Close the open front of a fan rotor, and keep the air that it has pumped from leaking back into the inlet. The shroud turns with the rotor at 20,000 rpm, against a pressure difference of 3,000 Pa.

All heights are from the fixed floor under the fan.
- Inlet in that floor: bore radius 13.5 mm, with a fixed lip round it of 14.9 mm outer radius that stands 2.0 mm high.
- Two fixed ridges on the floor, 1.2 mm high, between 35.5 and 36.85 mm radius.
- Rotor of PA6-GF30: eleven blades whose free edges lie in one plane at 3.7 mm. They are 1.1 mm thick there and reach out to 34.35 mm radius.
- Housing wall: 37 mm radius.

The shroud has to sit concentric on the blades before it is fixed, because the pair is balanced afterwards. Plan for 50,000 a year.

Spinning at this speed, the shroud must be light, stiff and firmly fixed to all eleven blades. I mould it in PA6-GF30, the rotor's own material, so that the two can be welded by ultrasound.

It is a flat ring 1.4 mm thick, from 15.5 to 35.4 mm radius. A ridge 0.8 mm high on its edge has an inner radius of 34.4 mm. It fits round the blades' ends with 0.05 mm of play and centres the shroud for welding.

The model shows the joint as welded, without energy directors. Flat on flat, PA6-GF30 doesn't melt reliably, so I ask the rotor's designer for a pointed ridge along the middle of each blade's free edge, 0.5 mm high and 0.6 mm wide at its foot, before the rotor's mould is made; nylon melts sharply and sets fast, so a lower one gives too little melt. These ridges hold the shroud 0.5 mm off the blades when welding starts. The shroud's own ridge, 0.8 mm high, still reaches 0.3 mm over the blades' ends then; one of 0.6 mm would reach only 0.1 mm over them.

A short neck reaches down round the fixed inlet lip. It overlaps the lip by 1.3 mm in height, with a radial gap of 0.6 mm. Air that leaks back has to turn through this gap. The neck stays 0.7 mm above the floor, and the plate ends just inside the fixed ridges, 1.1 mm above their tops. There are no undercuts, so a plain two-part mould makes it.

The model, in OpenSCAD:

```openscad
// Impeller shroud. The impeller's front plate; its neck runs round the fixed inlet lip, and a ridge centres it on the blades' tips. The fixed floor under the fan lies at Z = 32.

$fn = 180;

FAN_FLOOR_Z = 32;
INLET_R = 13.5;
IMPELLER_R = 35;
BLADE_Z = 35.7;
IMPELLER_T = 1.4;
PLATE_RIM_R = IMPELLER_R + 0.4;  // back plate and shroud reach past the blades and the radii at their roots

neck = INLET_R + 2;
under = BLADE_Z - IMPELLER_T;

rotate_extrude()
    polygon([
        [neck, FAN_FLOOR_Z + 0.7],
        [neck + 1.2, FAN_FLOOR_Z + 0.7],
        [neck + 1.3, under],
        [PLATE_RIM_R, under],
        [PLATE_RIM_R, BLADE_Z + 0.8],
        [IMPELLER_R - 0.55, BLADE_Z + 0.8],  // the ridge reaches over the blades' ends before their energy directors melt
        [IMPELLER_R - 0.6, BLADE_Z],
        [neck, BLADE_Z]
    ]);
```
